- Carries the force of an air cylinder's piston out to the load, sliding at up to 1 m/s. Datum: the rod's front shoulder.
- Guided by a 20 mm bush and a lip seal.
- Front: takes a 1/2-20 UNF half dog set screw, 44.45 mm long, that stands out 22.4 mm and is tightened to 45 N m. An 18 mm spanner must hold the rod. The rod nut, a 1/2-20 UNF jam nut on the screw, rests on the front shoulder.
- Rear: carries a stack of parts with 12 mm bores, 57 mm long, starting at 88.3 mm. An M12 × 1.25 nut, 6 mm high, clamps it at 25 N m. At most 3 mm is free behind the nut.
- Loads: 1,963 N push, 1,649 N pull, 30 N sideways at the screw's tip.
- Greased once; factory air.
- 3,000 a year.

Ground C45 bar already has the straightness and nearly the size, so only the ends are turned. The running length is finish ground to 19.93 mm and hard chromed for the seal.

The tail is 11.96 mm, which leaves a slide fit in the stack. Its shoulder at 88.3 mm takes the clamping force. A relief of 10.2 mm ends the thread inside the stack, so the nut always reaches its seat. That is the weakest section: 25 N m gives about 10.4 kN, and with the pull (10,400 + 1,649) / 82 mm² = 147 MPa, moderate for this steel.

At the front, the hole is 22.05 mm deep with a flat floor, so the screw locks on its dog point and not on its last threads. Two flats, 18 mm apart and 7.5 mm long, leave 2.65 mm of wall beside the thread.

CAD program (OpenSCAD, mm):

```openscad
// Piston rod. z = 0 is the shoulder under the rod nut. The tail carries the piston between its cushion rings, and ends in the piston nut's thread.

$fn = 96;
eps = 0.01;

INCH = 25.4;
UNF_1_2_D = 12.7;  // 1/2-20 UNF: rod end
UNF_1_2_CORE = 11.5;
M12_D = 12;  // M12 x 1.25: piston nut
EDGE = 0.5;  // edge break and lead-in
FINE_EDGE = 0.3;
THREAD_LEAD = 0.8;
ROD_D = 20;
STROKE = 1.5 * INCH;
BODY_L = 90 + STROKE;
REAR_WALL = 28.5;
ROD_OUT = 52.6;  // screw's tip from the air cylinder's front face, with the rod in
STUD_OUT = 22.4;  // length of screw that stands out
ROD_GROUND = ROD_D - 0.07;  // 20 f7 once chromed
ROD_FLATS = 18;
ROD_FLAT_L = 7.5;
ROD_CHAMFER = 1;
STUD_L = 1.75 * INCH;
STUD_IN = STUD_L - STUD_OUT;  // the dog is tightened on the hole's flat floor
ROD_THREAD_L = 20;
TAIL_D = M12_D;
TAIL_PLAY = 0.04;
CENTRE_D = 4;
TAIL_THREAD_L = 8.5;
TAIL_RELIEF_D = 10.2;
TAIL_RELIEF_L = 2;
PISTON_NUT_H = 6;
TAIL_OUT = 1.5;
PISTON_L = 22;
BUMPER_T = 2;
RING_L = 17.5;
PISTON_Z = BODY_L - REAR_WALL - BUMPER_T - PISTON_L;  // piston's front face from the air cylinder's, with the rod in
ROD_Z = STUD_OUT - ROD_OUT;  // this part's z = 0, from the air cylinder's front face
ROD_L = PISTON_Z - RING_L - ROD_Z;
STACK_L = PISTON_L + 2 * RING_L;
ROD_END = ROD_L + STACK_L + PISTON_NUT_H + TAIL_OUT;
TAIL_RELIEF = [ROD_END - TAIL_THREAD_L - TAIL_RELIEF_L, ROD_END - TAIL_THREAD_L];  // inside the rear ring, so that the nut clamps any stack

// A flat-bottomed hole, up from z = 0.
module sink(d, depth) {
    translate([0, 0, -eps])
        cylinder(d = d, h = depth + eps);
}

// A 90 degree lead-in that is d across at the face.
module countersink(d) {
    translate([0, 0, -eps])
        cylinder(r1 = d / 2 + eps, r2 = 0, h = d / 2 + eps);
}

// A square groove between two heights and two diameters.
module groove(z0, z1, d0, d1) {
    rotate_extrude()
        translate([d0 / 2, z0])
            square([(d1 - d0) / 2, z1 - z0]);
}

rod = ROD_GROUND / 2;
tail = (TAIL_D - TAIL_PLAY) / 2;

difference() {
    rotate_extrude()
        polygon([
            [0, 0],
            [rod - EDGE, 0],
            [rod, ROD_CHAMFER],
            [rod, ROD_L - FINE_EDGE],
            [rod - FINE_EDGE, ROD_L],
            [tail, ROD_L],
            [tail, ROD_END - THREAD_LEAD],
            [tail - THREAD_LEAD, ROD_END],
            [CENTRE_D / 2, ROD_END],
            [0, ROD_END - CENTRE_D / 2 / tan(30)]
        ]);

    groove(TAIL_RELIEF[0], TAIL_RELIEF[1], TAIL_RELIEF_D, ROD_D);

    for (side = [0, 180])
        rotate([0, 0, side])
            translate([ROD_FLATS / 2, -ROD_D / 2, -eps])
                cube([ROD_D - ROD_FLATS, ROD_D, ROD_FLAT_L + eps]);

    sink(UNF_1_2_D, ROD_THREAD_L);
    sink(UNF_1_2_CORE, STUD_IN);
    countersink(UNF_1_2_D + 2 * FINE_EDGE);
}
```
